Two of these guide the slide of a torch lifter, so we need 2,000 a year. Each runs between two end plates whose inner faces are 174 mm apart. Each plate has an 8 mm seat, 2 mm deep, and behind it a 4.5 mm hole through 2 mm of metal, with room for a screw head beyond.

Two ball bushings of 8 mm bore run on the shaft, 30.8 mm apart between centres. The torch's overhang makes them push in opposite directions with 49 N each. A stalled motor can also pull the plates apart with 165 N on each shaft. Metal dust gets about, and the slide covers 100 mm at 40 mm/s.

Bushing balls roll on a narrow line and would groove soft steel, so this is hardened and ground 8 mm shafting. It comes ready to size and needs only cutting and end work.

The length is 174 mm plus two seats of 2 mm, 178 mm. The seats fix the position, and the shaft's end faces set the distance between the plates.

Each end is faced, chamfered 0.5 mm to enter the seat and the bushings, and tapped M4 to a depth of 10 mm. The thread lies in the core, which stays soft enough to cut. An M4 x 10 screw through the plate's 2 mm web engages 8 mm of it.

The bushings' couple is 49 N x 30.8 mm = 1.5 N m. On an 8 mm round that is at most 30 MPa.

The model, in build123d:

```python
"""Guide shaft."""

from math import radians, tan
from build123d import *

PITCH = {2: 0.4, 3: 0.5, 4: 0.7, 5: 0.8, 6: 1, 8: 1, 12: 1}  # M8 and M12 are fine threads
CORE = {2: 1.6, 3: 2.5, 4: 3.3, 5: 4.2, 6: 5, 8: 7, 12: 11}
LEAD_IN = 0.5
LENGTH = 190
PLATE = 8
SHAFT_D = 8
SHAFT_SEAT = 2
SHAFT_TAP = 10
SHAFT_L = LENGTH - 2 * (PLATE - SHAFT_SEAT)
ON_FLOOR = (Align.CENTER, Align.CENTER, Align.MIN)


def section(points):
    """Half section of a round piece, from (radius, z) corners."""
    with BuildSketch(Plane.XZ) as half:
        with BuildLine():
            Polyline(*points, close=True)
        make_face()
    return half.sketch


def hole_form(points):
    with BuildPart() as form:
        revolve(section(points), Axis.Z)
    return form.part


def point_of(d):
    """Length of a 140 degree drill point."""
    return d / 2 * tan(radians(20))


def core_depth(size, depth):
    return depth + 2 * PITCH[size]


def tapped(size, depth):
    """A blind tapped hole, down from z = 0."""
    r, core, end = size / 2, CORE[size] / 2, core_depth(size, depth)
    return hole_form([(0, 0), (r, 0), (r, -depth), (core, -depth), (core, -end), (0, -end - point_of(CORE[size]))])


def facing(origin, normal):
    return Plane(origin=origin, z_dir=normal).location


with BuildPart() as shaft:
    Cylinder(SHAFT_D / 2, SHAFT_L, align=ON_FLOOR)  # ground shafting, g6
    chamfer(shaft.edges().filter_by(GeomType.CIRCLE), LEAD_IN)
    with Locations(facing((0, 0, 0), (0, 0, -1)), (0, 0, SHAFT_L)):
        add(tapped(4, SHAFT_TAP), mode=Mode.SUBTRACT)

result = shaft.part
```
